A hollow hub turns a rotary evaporator's 21.6 mm glass vapour tube, which must never touch metal; solvent vapour may reach the hub, and 3,000 are needed a year. In mm from the rear face of its rear bearing toward the flask, it runs in two 30 x 42 x 7 ball bearings at 0 to 7 and 71.8 to 78.8, and carries a belt wheel from 78.8 to 102.5 driven by a 3 mm pin at 88, three equally spaced 7 mm balls at 108 that a ring presses into dents in the glass, that ring's circlip at 115.3, and an M30 x 2 nut at 122.5 to 134; plastic sleeves, 24 across and 10 long with 27 mm flanges, seat in its ends at -2 and 138. The belt brings 0.7 N m and the flask up to 30 N across the axis at 274.

The journals, sleeve seats and thread share one axis, so the hub is turned from stainless bar, which solvent vapour doesn't attack. Both bearing journals are ground between centres afterwards, so that the flask runs true.

The bearings fix the outside at 30 mm and the glass fixes the inside. A 22 mm bore leaves 0.2 mm round the tube, and the sleeves in their 24 mm seats keep it centred. The remaining 4 mm wall is ample: at the thread's relief groove, 27.3 mm across, the flask bends it with at most 30 x 155 = 4,650 N mm, or 4 MPa.

Between the bearings the hub is 33 mm across. Its two shoulders set the bearings' spacing and touch only their inner rings. The wheel's shank is 0.03 mm smaller than the journals, so the front bearing passes it without force.

Each ball hole is 7.1 mm wide but ends in a 6.6 mm lip at the bore. The ball still reaches the glass, yet can't fall in when the tube is out. A relief groove behind the thread lets the tool run out.

CAD program (CadQuery, mm):

```python
"""Hub. z points toward the flask; the rear face of the rear bearing is at z = -52."""

import cadquery as cq

PLATE_Z = 27
BEARING_W = 7
BEARINGS_Z = (-52, 19.8)
HUB_D, HUB_BORE, HUB_START, HUB_END, HUB_THREAD_Z, THREAD_END, KEY_Z, BALL_Z, CIRCLIP_Z = 30, 22, -54, 86, 70.5, 82, 36, 56, 63.3
NOSE_D = 27
SLEEVE_D = 24
SLEEVE_SEAT = 10.5
BALL_D = 7


def ring(outer, bore, z0, z1):
    return cq.Workplane("XY", origin=(0, 0, z0)).circle(outer / 2).circle(bore / 2).extrude(z1 - z0)


HUB_COLLAR = 33
JOURNAL_D = HUB_D + 0.01
SHANK_D = HUB_D - 0.02
KEY_BORE = 2.98
BALL_BORE, BALL_LIP, BALL_FLOOR = BALL_D + 0.1, BALL_D - 0.4, 11.7  # the lip keeps a ball in when the tube is out
HUB_OUTSIDE = [(HUB_D / 2 - 0.5, HUB_START), (JOURNAL_D / 2, HUB_START + 0.5), (JOURNAL_D / 2, BEARINGS_Z[0] + BEARING_W),
               (HUB_COLLAR / 2, BEARINGS_Z[0] + BEARING_W), (HUB_COLLAR / 2, BEARINGS_Z[1]), (JOURNAL_D / 2, BEARINGS_Z[1]),
               (JOURNAL_D / 2, PLATE_Z + 1), (SHANK_D / 2, PLATE_Z + 2), (SHANK_D / 2, HUB_THREAD_Z - 1), (HUB_D / 2, HUB_THREAD_Z),
               (HUB_D / 2, THREAD_END - 1.5), (NOSE_D / 2, THREAD_END), (NOSE_D / 2, HUB_END)]
HUB_GROOVES = [(28.6, CIRCLIP_Z - 0.05, CIRCLIP_Z + 1.55), (27.3, HUB_THREAD_Z - 3.2, HUB_THREAD_Z)]  # circlip DIN 471, thread relief

hub = (
    cq.Workplane("XZ")
    .polyline([(0, HUB_START), *HUB_OUTSIDE, (0, HUB_END)])
    .close()
    .revolve(360, (0, 0), (0, 1))
)
for groove in HUB_GROOVES:
    hub = hub.cut(ring(HUB_D + 1, *groove))

bore = cq.Workplane("XY", origin=(0, 0, HUB_START)).circle(HUB_BORE / 2).extrude(HUB_END - HUB_START)
key = cq.Workplane("YZ", origin=(0, 0, KEY_Z)).circle(KEY_BORE / 2).extrude(HUB_D)
hub = hub.cut(bore).cut(key)

for z, depth in ((HUB_END, -SLEEVE_SEAT), (HUB_START, SLEEVE_SEAT)):
    hub = hub.cut(cq.Workplane("XY", origin=(0, 0, z)).circle(SLEEVE_D / 2).extrude(depth))

for d, floor in ((BALL_LIP, 0), (BALL_BORE, BALL_FLOOR)):
    pocket = cq.Workplane("YZ", origin=(floor, 0, BALL_Z)).circle(d / 2).extrude(HUB_D - floor)
    for a in (0, 120, 240):
        hub = hub.cut(pocket.rotate((0, 0, 0), (0, 0, 1), a))

result = hub
```
